Background: a 220 g humanoid walks by rolling its ankles from side to side. This part joins the ankle servo's horn to the sole. Datum: the ankle axis, which runs front to back, and the rear face of the horn's disc.

- Horn: disc 20 mm across, 5.5 mm hub running back to the servo, 1 mm holes 6.7 mm from the axis. Leave 1 mm behind the disc for the joint.
- Servo: its collar begins 3.7 mm behind the datum. Its lower end sweeps a radius of 10.4 mm about the axis.
- Sole: upper face 23.5 mm below the axis; leave 1 mm here too. It has two 1 mm locating holes 10.1 mm behind the datum, one 3.75 mm inboard of the axis and one 5.75 mm outboard.
- The same piece must fit left and right feet.
- Ankle torque: 0.06 N m in a step, 0.127 N m stalled.
- 2,000 a year.

An upright face for the horn and a flat one for the sole make an angle: 1 mm aluminium 5052-H32, 20 mm wide, laser-cut and bent once.

The upright stands between the disc and the servo, with 1 mm to the disc and 1.7 mm to the collar. Its top is a half round of 10 mm radius about the axis, which backs the whole disc. A 6 mm hole passes the hub, and two 1 mm holes take pins that centre the horn.

From axis to underside is 22.5 mm, which leaves 11 mm between base and servo. The base runs 19 mm back under the servo. Its 17 mm of flat takes a tape patch of 16 × 18 mm, which sees 127 / 864 = 0.15 MPa at stall.

Four pin holes in the base, two for each side, set the foot straight and let one piece serve both feet. A stalled ankle twists the base near the bend at 3 × 127 / 20 = 19 MPa.

The part in build123d (millimetres):

```python
"""Foot bracket. The origin lies on the ankle axis in the upright's front face, 1 mm behind the rear face of the horn's disc; x points down and z to the rear."""

import math
from build123d import *

STRIP_W = 20
STRIP_T = 1
BEND_R = 1
HUB_HOLE = 6  # passes the horn's hub
CHANNEL_AXIS = 11.5  # from the front of the shin's channel back to the hip axis
FOOT_RISE = 22.5  # from the base to the ankle axis
FOOT_BASE = 19
FOOT = (0, (FOOT_RISE, FOOT_BASE), (90,))  # and a half round about the ankle axis
TAPE_T = 1
EAR_DROP = 5  # from the servo's top to the underside of its ears
HORN_T = 1.2
HORN_FACE = 8.4
HORN_HOLE = 1
HORN_RADII = (4.7, 6.7, 8.7)
HORN_SEAT = HORN_FACE - HORN_T - TAPE_T  # the face of a strip that lies behind the disc
HORN_PINS = 2 * HORN_RADII[1]  # two 1 mm pins through horn, pad and strip centre and clock the horn while it is stuck on
PIN_PITCH = 2.54
PIN_HOLE = 1
TILE_W = 15.5
TILE_L = 29
TILES = (3, 2)
SOLE_W = TILES[0] * TILE_W
TILE_ROWS = ((-5.5, 8), (-3, 10), (3, 5), (5.5, 11))  # the sole is a panel of 3 x 2 small boards: each hole row's place across a board, and its number of holes
TILE_FIRST = -5 * PIN_PITCH
LEG_X = 19
SOLE_GAP = 9
SOLE_TOE = -41
EAR_GAP = 0.2
ANKLE_Y = -CHANNEL_AXIS - EAR_GAP - EAR_DROP
SOLE_INSET = (SOLE_GAP + SOLE_W) / 2 - LEG_X
FOOT_PINS = [side * (column - SOLE_INSET) for side in (-1, 1) for column in (TILE_W + TILE_ROWS[1][0], TILE_ROWS[2][0])]
FOOT_PINS_BACK = SOLE_TOE + TILE_L / 2 - TILE_FIRST - ANKLE_Y + HORN_SEAT
ON_FLOOR = (Align.CENTER, Align.CENTER, Align.MIN)


def strip_section(start, legs, bends):
    """The edge of a strip in XZ: the first leg lies on z = 0, and every bend folds toward the inside."""
    outer, inner, heading = [Vector(start, 0)], [Vector(start, STRIP_T)], 0
    for leg, bend in zip(legs, (*bends, 0)):
        outer.append(outer[-1] + Vector(leg, 0).rotate(Axis.Z, heading))
        inner.append(outer[-1] + Vector(-STRIP_T * math.tan(math.radians(bend / 2)), STRIP_T).rotate(Axis.Z, heading))
        heading += bend
    with BuildSketch(Plane.XZ) as section:
        with BuildLine():
            FilletPolyline(*outer, radius=BEND_R + STRIP_T)
            Line(outer[-1], inner[-1])
            FilletPolyline(*inner[::-1], radius=BEND_R)
            Line(inner[0], outer[0])
        make_face()
    return section.sketch


section = strip_section(*FOOT)
with BuildPart() as bracket:
    extrude(section, amount=STRIP_W / 2, both=True)
    Cylinder(STRIP_W / 2, STRIP_T, align=ON_FLOOR)
    Hole(HUB_HOLE / 2)
    with GridLocations(0, HORN_PINS, 1, 2):
        Hole(HORN_HOLE / 2)
    with Locations(*[Location((FOOT_RISE, y, FOOT_PINS_BACK), (0, 90, 0)) for y in FOOT_PINS]):
        Hole(PIN_HOLE / 2, STRIP_T)

result = bracket.part
```
